Rear cover over the mains terminals of a sensor; 30,000 a year, IP65, -25 to +55 °C, no earth. It must swing open and stay on the body.

Datum: mid-width, foot of the front; y back, z up. The body is 30 wide and 91.5 high, its rear face at y 63.5. The opening there is 17.8 x 32.7, centred on z 54.3; a 2 mm round cord seals it. Each side of the body has a recess for a cheek of the cover, 1.2 deep and open to the rear: it runs from z 28.5 to 70 at the rear face and reaches forward to y 57.2. Two hooks, 5 wide at x ±9.5, stand behind the face from z 24.5 to 31.3. Between face and hook there is 3.65 mm at z 28.5, but 3.1 at the noses above z 29.8.

One M3 screw at z 82 sits in a brass sleeve 5 mm across, 6.5 long, flange 6.5 x 0.6. The sleeve's front end lands on an insert at y 66.5, in an 8 mm boss on the body's rear face.

A clip's tab reaches y 64.7 at x -8 to -2, z 38.5 to 43. The shut cover must keep it from moving back.

It insulates live terminals, so it is flame-retardant glass-filled PBT, moulded between two plates that part through the pivot.

The pivot is a 3.5 mm bar at y 65.25, z 28.5, with 5.4 mm slots for the hooks. It has 0.15 mm of play in them. In the slots one flat, 1.25 mm from the bar's centre, thins it to 3.0 mm. That passes the 3.1 mm noses only with the cover held near 47°; at any other angle it stays on.

The screw's seat has to be at 66.5 + 6.5 = 73, well behind the 3.5 mm plate. A hollow ridge, 12 mm wide with 1.5 mm walls, runs down the back to carry it.

The cord's groove is 2.6 wide and 1.45 deep: 27% squeeze, and still 20% when the bar takes up its play. Inside the groove the face is recessed 1.5 mm, to y 65, which stops the clip's tab after 0.3 mm.

The model, in CadQuery:

```python
"""Terminal cover."""

from math import cos, radians, sin, tan
import cadquery as cq

WIDTH, DEPTH, SIDE = 30, 67, 90  # measured on the flat sides
HALF = WIDTH / 2
CROWN = 1.5
WALL, THIN = 2, 1.5
DRAFT, CORE_DRAFT = 1, 0.5
CORE_SLOPE = tan(radians(CORE_DRAFT))
PLAY = 0.2
FAR = 120  # cutters end outside the body
BACK = 63.5  # the housing's rear face, under the cover
SWEEP = [(BACK, 70), (60.3, 61), (57.4, 53), (50.9, 32)]  # y, z: the first three points give the cheeks' upper edge
BELLY = (58.4, 41.5)
CHEEK_T = 1.1
SLEEVE_D = 5
SLEEVE_GRIP = 3
SLEEVE_BITE = 0.02
FLANGE_D = 6.5
FLANGE_T = 0.6
GROOVE_W = 2.6
GROOVE_DEPTH = 1.45
LAND = GROOVE_W / 2 + 1.1  # from a groove's middle across its wall
COVER_LOOP, COVER_LOOP_Z = (22.6, 37.5, 4), 54.3
BAR_R = (DEPTH - BACK) / 2
BAR_Y, BAR_Z = BACK + BAR_R, 28.5
HOOK_X = 9.5
HOOK_W = 5
HOOK_ROOM = 4.4
BAR_FLAT, FITTING_ANGLE = 1.25, 47  # the bar's flats pass the hooks' noses at this angle only
COVER_SCREW_Y, COVER_SCREW_Z = 73, 82
SPINE_W = 12
SPINE = [(DEPTH, SIDE + CROWN + 0.2), (COVER_SCREW_Y, 87.5), (COVER_SCREW_Y, 72), (71.3, 52), (DEPTH, 34)]


def rearward(y, z=0):
    """A sketch plane across the body that faces the rear."""
    return cq.Workplane(cq.Plane(origin=(0, y, z), xDir=(-1, 0, 0), normal=(0, 1, 0)))


def rounded(width, length, corner):
    """A rectangle with round corners."""
    return cq.Sketch().rect(width, length).vertices().fillet(corner).reset()


def both_sides(solid):
    """A solid on the right, and its mirror image on the left."""
    return solid.union(solid.mirror("YZ"))


def cheek():
    """The right one of the cover's cheeks."""
    top, upper, tip = SWEEP[:3]
    return (
        cq.Workplane("YZ", origin=(HALF - CHEEK_T - 1, 0, 0))
        .moveTo(*top)
        .threePointArc(upper, tip)
        .threePointArc(BELLY, (BACK, BAR_Z))
        .lineTo(BAR_Y, BAR_Z)
        .lineTo(BAR_Y, top[1])
        .close()
        .extrude(CHEEK_T + 1)
    )


def loop(size, width, depth):
    """A band of that width along a gasket's centre line."""
    plane = rearward(BACK, COVER_LOOP_Z)
    outer = rounded(size[0] + width, size[1] + width, size[2] + width / 2)
    inner = rounded(size[0] - width, size[1] - width, size[2] - width / 2)
    return plane.placeSketch(outer).extrude(depth).cut(plane.placeSketch(inner).extrude(depth))


def within(size):
    """The opening that a gasket's groove and its inner wall leave."""
    return rounded(size[0] - 2 * LAND, size[1] - 2 * LAND, max(size[2] - LAND, 1))


COVER_SCREW = rearward(COVER_SCREW_Y, COVER_SCREW_Z)


def sleeve_hole():
    """The seat of a screw's sleeve, which is heat-set like an insert."""
    flange = COVER_SCREW.circle((FLANGE_D + PLAY) / 2).extrude(-FLANGE_T)
    return flange.union(COVER_SCREW.circle((SLEEVE_D - SLEEVE_BITE) / 2).extrude(-SLEEVE_GRIP))


def spine(inset):
    """The ridge down the cover's back, less a wall of inset."""
    peak, brow, chest, waist, tail = [(y - inset, z - inset * (k < 2)) for k, (y, z) in enumerate(SPINE)]
    root = BAR_Y - 2 * inset
    ridge = (
        cq.Workplane("YZ")
        .moveTo(*chest)
        .threePointArc(waist, tail)
        .lineTo(root, tail[1] - 0.2)
        .lineTo(root, peak[1] + (0.2 if inset else -0.5))
        .lineTo(*peak)
        .lineTo(*brow)
        .close()
        .extrude(HALF, both=True)
    )
    flanks = rearward(BACK - 2).rect(SPINE_W - 2 * inset + 0.3, 2 * FAR).extrude(HALF, taper=DRAFT)
    return ridge.intersect(flanks)


land = COVER_LOOP_Z + COVER_LOOP[1] / 2
cover = (
    rearward(BACK)
    .moveTo(-HALF, SIDE)
    .lineTo(-HALF, BAR_Z)
    .lineTo(HALF, BAR_Z)
    .lineTo(HALF, SIDE)
    .threePointArc((0, SIDE + CROWN), (-HALF, SIDE))
    .close()
    .extrude(DEPTH - BACK)
)
bar = cq.Workplane("YZ", origin=(0, BAR_Y, BAR_Z)).circle(BAR_R).extrude(HALF, both=True)
cover = cover.union(bar).union(both_sides(cheek()))

# Draft on the flanks and inside the cheeks
lean = 10 * CORE_SLOPE
flank = [
    (HALF - CHEEK_T, BACK),
    (HALF - CHEEK_T + lean, BACK - 10),
    (HALF - lean, BAR_Y - 10),
    (HALF, BAR_Y),
    (HALF - lean, BAR_Y + 10),
]
drafted = cq.Workplane("XY").polyline(flank + [(-x, y) for x, y in reversed(flank)]).close().extrude(FAR)
cover = cover.intersect(drafted).union(spine(0))

# Inside: hollow ridge, crossed by the gasket's land
hollow = spine(THIN)
for z in (land, land - COVER_LOOP[1]):
    hollow = hollow.cut(
        cq.Workplane("YZ")
        .polyline([(BACK, z - LAND), (FAR, z - LAND - 1), (FAR, z + LAND + 1), (BACK, z + LAND)])
        .close()
        .extrude(WIDTH, both=True)
    )
cover = cover.cut(hollow)
cover = cover.cut(rearward(BACK, COVER_LOOP_Z).placeSketch(within(COVER_LOOP)).extrude(THIN))
room = SIDE - THIN - land - LAND
cover = cover.cut(
    rearward(BACK, land + LAND + room / 2).placeSketch(rounded(WIDTH - 2 * WALL, room, 1)).extrude(THIN)
)
cover = cover.cut(loop(COVER_LOOP, GROOVE_W, GROOVE_DEPTH))

# Screw boss, and slots for the housing's hooks, in which the bar has its flats
cover = cover.union(COVER_SCREW.circle(SPINE_W / 2 - 1).extrude(-SLEEVE_GRIP)).cut(sleeve_hole())
hook = cq.Workplane("YZ", origin=(HOOK_X - HOOK_W / 2 - PLAY, BAR_Y, BAR_Z))
slot_w = HOOK_W + 2 * PLAY
angle = radians(FITTING_ANGLE)
along, aside = (cos(angle), sin(angle)), (-sin(angle), cos(angle))
flat = [
    (u * along[0] + v * aside[0], u * along[1] + v * aside[1])
    for u, v in (
        (BAR_FLAT, -BAR_FLAT),
        (BAR_FLAT + 1, -BAR_FLAT),
        (BAR_FLAT + 1, BAR_FLAT),
        (BAR_FLAT, BAR_FLAT),
    )
]
slot = (
    hook.moveTo(0, HOOK_ROOM / 2)
    .rect(4 * BAR_R, HOOK_ROOM)
    .extrude(slot_w)
    .cut(hook.circle(BAR_R).extrude(slot_w))
    .union(hook.polyline(flat).close().extrude(slot_w))
)
cover = cover.cut(both_sides(slot))

result = cover
```
